On the front of a robot's elbow, customers plug in their own signals and can add air lines and a signal lamp. This part carries those connections.

Seen from the front, from the middle of its seat, x right and y up:
- Seat: a flat milled frame, 236 x 104 with 6 mm corners, round an opening of 150 x 70 centred at (-20, 0).
- Signal socket at (-72, 0): flange 54 x 90, body behind it 28 x 56, M4 holes at 40 x 76. The frame is relieved there by 3 mm.
- Air fittings, M10, at (37, -35) and (82, -23), over 18 mm pockets 3 deep. The housing is drilled on only if air is ordered.
- Lamp: a 22 mm hole, anywhere over the opening.

Unused places get plugs. Allow a 100 N pull on the socket. Yearly need: 60.

The part is a flat panel that must hold threads, so thickness matters more than strength. A 6 mm plate of 6061-T6 gives the socket's M4 screws eight threads and the M10 fittings four, with no nuts behind. Steel of that thickness would add weight at the elbow for nothing.

The laser cuts the outline to the seat's 236 x 104, a 30 x 60 window for the socket's body, and the 22 mm lamp hole at (42, 14), where the opening is free behind it.

Four M5 screws hold the plate, at x = 4 and 106 and y = ±43, level with the middle of the 17 mm land above and below the opening. The socket's end has none of its own and hangs on the nearer pair, 76 mm away. A 100 N pull there bends the plate with 7.6 N m, about 14 MPa at the screw holes, so 6 mm has plenty in hand.

The model, in CadQuery:

```python
"""User plate, as it lies in the elbow: the origin is on the elbow's pivot, axis 3, with -Y to the front and Z up.
The middle of the plate's seat is at (-78, -140, 0)."""

import cadquery as cq

ELBOW_OFFSET = 170
NOSE = 182  # from axis 3 to the face that carries reducer 4
AXIS_4 = cq.Plane(origin=(0, -NOSE, ELBOW_OFFSET), xDir=(1, 0, 0), normal=(0, -1, 0))  # in the elbow
CLEARANCE = {5: 5.5}

GEARBOX_FRONT = -45
USER_PLATE, USER_PLATE_T = (-78, -170), 6
USER_SCREWS = [(x, y) for x in (-74, 28) for y in (-127, -213)]
USER_SOCKET = (-150, -170)
USER_SOCKET_HOLES = (40, 76)
USER_PLUGS = [(4, -193), (-41, -205)]  # for optional air lines
USER_CAP, USER_CAP_HOLE = (-36, -156), 22  # and for an optional lamp

seat = cq.Workplane(AXIS_4).workplane(offset=GEARBOX_FRONT + 3)

panel = seat.center(*USER_PLATE).rect(236, 104).extrude(USER_PLATE_T).edges("|Y").fillet(6)

# socket: opening and M4 threads
panel = panel.cut(seat.center(*USER_SOCKET).rect(30, 60).extrude(USER_PLATE_T).edges("|Y").fillet(3))
panel = panel.cut(seat.center(*USER_SOCKET).rarray(*USER_SOCKET_HOLES, 2, 2).circle(4 / 2).extrude(USER_PLATE_T))

# lamp, plate screws and M10 plugs
panel = panel.cut(seat.pushPoints([USER_CAP]).circle(USER_CAP_HOLE / 2).extrude(USER_PLATE_T))
panel = panel.cut(seat.pushPoints(USER_SCREWS).circle(CLEARANCE[5] / 2).extrude(USER_PLATE_T))
panel = panel.cut(seat.pushPoints(USER_PLUGS).circle(10 / 2).extrude(USER_PLATE_T))

result = panel
```
